Spray tank for a drone, slung under its frame. Datum: the centre, z = 0 on the two beams that carry it; y forward.

- 74 L of liquid with some air above
- Beams: 25.4 wide, along x at y = ±127; their hanger rods, 6 mm, rise at x = ±274
- Frame's underside at z = 383; two tubes cross below it at y = ±89, down to z = 346
- The spray manifold, 96 mm wide, hangs under the frame's centre, down to z = 325
- Four rubber buffers at x, y = ±152 hang from the frame, 32 mm wide at their lower end, z = 363 unloaded; the tank is drawn 2 mm into them and must be held sideways
- Landing legs slant past the four corners; their square sockets cross under the frame at y = ±237, down to z = 345, and their bolts to z = 336
- Two welded-in filler necks at y = ±339, each needing an 86 mm hole and a flat seat for its 98 mm flange; the hood above ends at y = ±262
- Outlet fitting for a 25 mm hole, at the lowest point
- Spray chemicals, sun, 2 g landings; 200 a year

I rotomould it in HDPE: one closed shell without seams, resistant to most farm chemicals, and with tooling that suits 200 a year. The wall is 4 mm.

The main body is 524 × 504 mm and 307 high. Its sides stay 9 mm inside the hanger rods, and its corners are cut for the legs. A spine 120 mm wide runs out to y = ±397 and carries the fillers clear of the hood. It needs that length for the necks: their flanges reach y = ±388, and its rounded edge ends the flat at y = ±389. A spine to y = ±392 would be flat only to y = ±384 and leave a weld seat 2 mm wide there instead of 6 mm. Its top, at z = 320, passes 26 mm under the cross tubes, 16 mm under the legs' bolts and only 5 mm under the manifold, so each moulding must be checked there for a top that bows up. Together they hold about 76 L.

Between the beams, a sump drops 52 mm to the outlet, and the floor slopes up toward front and rear, so most of the last liquid runs to the hole; a little stays on the flat ledges over the beams.

Four hollow pillars rise from the top and end in cups. Each cup's floor lies at z = 365, 2 mm into the unloaded buffer, and its rim stands 12 mm higher and holds the buffer sideways. Most edges are rounded so the powder covers them evenly. There are no baffles, so slosh has to be tested.

The model, in FreeCAD:

```python
"""Tank."""

import math
import FreeCAD as App
import Part
from FreeCAD import Vector

ARM_Z = 680  # arm axes above the floor
FRAME_HALF = 26  # from the arm axes to each centre plate
PLATE_T = 3.04
FRAME_OUT = FRAME_HALF + PLATE_T


def four(x, y):
    return [(x, y), (-x, y), (-x, -y), (x, -y)]


def turned_half(points):
    return [(-x, -y) for x, y in points]


TANK_Z = 268
TANK_WALL = 4
TANK_PLAN = [(262, 158), (176, 252)]
TANK_TOP, SPINE_TOP = 307, 320  # 76 L under the top, which leaves air over 74 L
SPINE_HALF, SPINE_END = 60, 397  # flat to 389, under the whole of each filler's flange
LEDGE_Y = 150
BILGE_RISE, SPINE_FOOT = 45, 142
SUMP = (400, 200, 110, 70, 52)  # length and width at the ledges and at the floor, depth
FILLER_Y = 339
FILLER_HOLE = 86
OUTLET_D = 25
BUFFERS = four(152, 152)
BUFFER = (38, 32, 20)
BUFFER_SQUEEZE = 2
CUP_FLOOR = ARM_Z - FRAME_OUT - BUFFER[2] + BUFFER_SQUEEZE - TANK_Z
CUP_TOP, CUP_INSIDE, CUP_OUTSIDE = CUP_FLOOR + 12, (32.4, 36), (96, 84)  # diameters below and above


def quartered(points):
    half = points + [(-x, y) for x, y in points[::-1]]
    return half + turned_half(half)


def profile(points, normal, radii, skin=0):
    """A face with its sides skin outside these points, which run anticlockwise about normal, and with rounded corners."""
    count = len(points)
    ways = [(points[(i + 1) % count] - points[i]).normalize() for i in range(count)]
    corners = []
    for i, (point, radius) in enumerate(zip(points, radii)):
        before, after = ways[i - 1], ways[i]
        outward = before.cross(normal) + after.cross(normal)
        corner = point + outward * (skin / (1 + before.dot(after)))
        if radius:
            half_turn = before.getAngle(after) / 2
            reach = radius * math.tan(half_turn)
            inward = (after - before).normalize()
            middle = corner + inward * (radius / math.cos(half_turn) - radius)
            corners.append((corner - before * reach, middle, corner + after * reach))
        else:
            corners.append((corner,))
    edges = []
    for i, corner in enumerate(corners):
        if len(corner) == 3:
            edges.append(Part.Arc(*corner).toShape())
        edges.append(Part.LineSegment(corner[-1], corners[(i + 1) % count][0]).toShape())
    return Part.Face(Part.Wire(edges))


def mid_parameter(edge):
    return (edge.FirstParameter + edge.LastParameter) / 2


def is_wall(face):
    u0, u1, v0, v1 = face.ParameterRange
    return abs(face.normalAt((u0 + u1) / 2, (v0 + v1) / 2).z) < 0.01


def new_edges(before, piece, combined):
    """The edges of combined where the skins of before and piece meet."""
    skins = [Part.makeCompound(shape.Shells) for shape in (before, piece)]
    out = []
    for edge in combined.Edges:
        point = Part.Vertex(edge.valueAt(mid_parameter(edge)))
        if all(point.distToShape(skin)[0] < 0.005 for skin in skins):
            out.append(edge)
    return out


def sump_outline(top, floor):
    """Half a sump's section in width and height, carried on to 10 above the ledges."""
    half = top / 2 + 10 * (top - floor) / 2 / SUMP[4]
    return [(-floor / 2, -SUMP[4]), (floor / 2, -SUMP[4]), (half, 10), (-half, 10)]


def tank_body(skin):
    """The tank as a solid, skin outside its outer face."""
    X, Y, Z = Vector(1, 0, 0), Vector(0, 1, 0), Vector(0, 0, 1)

    plan = profile([Vector(x, y, -10) for x, y in quartered(TANK_PLAN)], Z, [45 + skin] * 8, skin)
    main = plan.extrude(Z * (TANK_TOP + 10 + skin))
    far = 2 * TANK_PLAN[1][1] - LEDGE_Y
    points = [(-far, 400), (-far, 2 * BILGE_RISE), (-LEDGE_Y, 0), (LEDGE_Y, 0), (far, 2 * BILGE_RISE), (far, 400)]
    bilge = profile([Vector(-300, y, z) for y, z in points], X, [0, 0, 40 + skin, 40 + skin, 0, 0], skin)
    main = main.common(bilge.extrude(X * 600))
    walls = [f for f in main.Faces if is_wall(f)]
    rims = [e for f in walls for e in f.Edges if abs(e.tangentAt(mid_parameter(e)).z) < 0.9]
    main = main.makeFillet(26 + skin, rims)

    half = SPINE_HALF + skin
    points = [(200, SPINE_FOOT - 40), (SPINE_END, SPINE_FOOT + 70), (SPINE_END, SPINE_TOP)]
    points += [(-y, z) for y, z in points[::-1]]
    spine = profile([Vector(-half, y, z) for y, z in points], X, [0] * 6, skin).extrude(X * (2 * half))
    spine = spine.makeFillet(8 + skin, spine.Edges)

    points = [Vector(x, 200, z) for x, z in sump_outline(SUMP[0], SUMP[2])]
    sump = profile(points, Y * -1, [0] * 4, skin).extrude(Y * -400)
    points = [Vector(-300, y, z) for y, z in sump_outline(SUMP[1], SUMP[3])]
    sump = sump.common(profile(points, X, [0] * 4, skin).extrude(X * 600))

    foot, floor, top = TANK_TOP - 12, CUP_FLOOR + skin, CUP_TOP + skin
    points = [
        (0, foot),
        (CUP_OUTSIDE[0] / 2 + skin, foot),
        (CUP_OUTSIDE[1] / 2 + skin, top),
        (CUP_INSIDE[1] / 2 - skin, top),
        (CUP_INSIDE[0] / 2 - skin, floor),
        (0, floor),
    ]
    wall = profile([Vector(x, 0, z) for x, z in points], Y * -1, [0, 0, 6 + skin, 6 + skin, 2 - skin, 0])
    cup = wall.revolve(Vector(0, 0, 0), Z, 360)
    cups = Part.makeCompound([cup.translated(Vector(x, y, 0)) for x, y in BUFFERS])

    tank = main
    for piece in (spine, sump, cups):
        combined = tank.fuse(piece).removeSplitter()
        tank = combined.makeFillet(3 - skin, new_edges(tank, piece, combined))
    return tank


tank = tank_body(0).cut(tank_body(-TANK_WALL))
for y in (FILLER_Y, -FILLER_Y):
    height = 2 * TANK_WALL + 1
    tank = tank.cut(Part.makeCylinder(FILLER_HOLE / 2, height, Vector(0, y, SPINE_TOP - height / 2)))
tank = tank.cut(Part.makeCylinder(OUTLET_D / 2, TANK_WALL + 3, Vector(0, 0, -SUMP[4])))

result = tank
Part.show(result)
```
